One servo steers both front wheels of a small rover through this piece, which turns with the servo's horn and moves two tie rods. Take the horn's axis as datum, with y forward. The horn is a 20 mm disc with four M3 threads on a 14 mm circle, and its 5.7 mm centre screw head stands 1.65 mm proud of the joint face. The tie rods' ball links attach with M3 screws at (±6, −22) mm and must have no play there. Working travel is 26° each way. At 28° the piece itself must stop the steering against two fixed posts, 6.35 mm in diameter, at (±22.7, 25.3) mm. The servo can stall at 1.8 N m against that stop. It works close to the soil, in dust. Quantity: 20 a year.

All the interfaces lie in one plane, so this is a flat laser-cut plate, 1.9 mm 5052-H32, painted.

Towards the rear it is 23 mm wide, with two 3.1 mm holes that fit the ball screws closely; looser holes would show as play at the wheels. The middle has a 6.4 mm hole over the horn's centre screw and four 3.4 mm holes on the 14 mm circle.

The stop is a nose, 10 mm wide and 38 mm long, pointing forward. Its flank meets a post at 28°, and it reaches 4 mm past the posts' 34 mm radius, so the contact is on the straight flank and not on the rounded tip. At stall the post pushes back with 1.8 / 0.033 = 55 N. At the nose's root, 23 mm away, that gives 55 × 23 / 32 = about 40 MPa, well under the sheet's yield of about 190. The roots have 3 mm radii.

The model, in OpenSCAD:

```openscad
// Steering crank.

$fn = 96;

SHEET = 1.9;
M3_CLEAR = 3.4;
HORN_PCD = 14;
HORN_ACCESS = 6.4;
CRANK_BALL = [6, -22];
NOSE_W = 10;
NOSE_L = 38;
BALL_MARGIN = 5.5;
TAIL_R = 5;
NOSE_R = 3;
eps = 0.01;

x = CRANK_BALL[0];
y = CRANK_BALL[1];

module horn_holes() {
    circle(d = HORN_ACCESS);
    // Four places on a bolt circle.
    for (a = [45 : 90 : 315])
        rotate(a) translate([HORN_PCD / 2, 0]) circle(d = M3_CLEAR);
}

module body() {
    hull() {
        circle(r = x + BALL_MARGIN);
        for (side = [-1, 1])
            translate([side * (x + BALL_MARGIN - TAIL_R), y - BALL_MARGIN + TAIL_R])
                circle(r = TAIL_R);
    }
}

module nose() {
    offset(r = NOSE_R) offset(delta = -NOSE_R)
        translate([-NOSE_W / 2, 0]) square([NOSE_W, NOSE_L]);
}

module plan() {
    difference() {
        // rounds the inner corners where the nose meets the body
        offset(r = -NOSE_R) offset(delta = NOSE_R) union() {
            body();
            nose();
        }
        horn_holes();
        for (side = [-1, 1])
            translate([side * x, y]) circle(r = 1.55);  // a close fit on the ball screws
    }
}

linear_extrude(height = SHEET) plan();
```
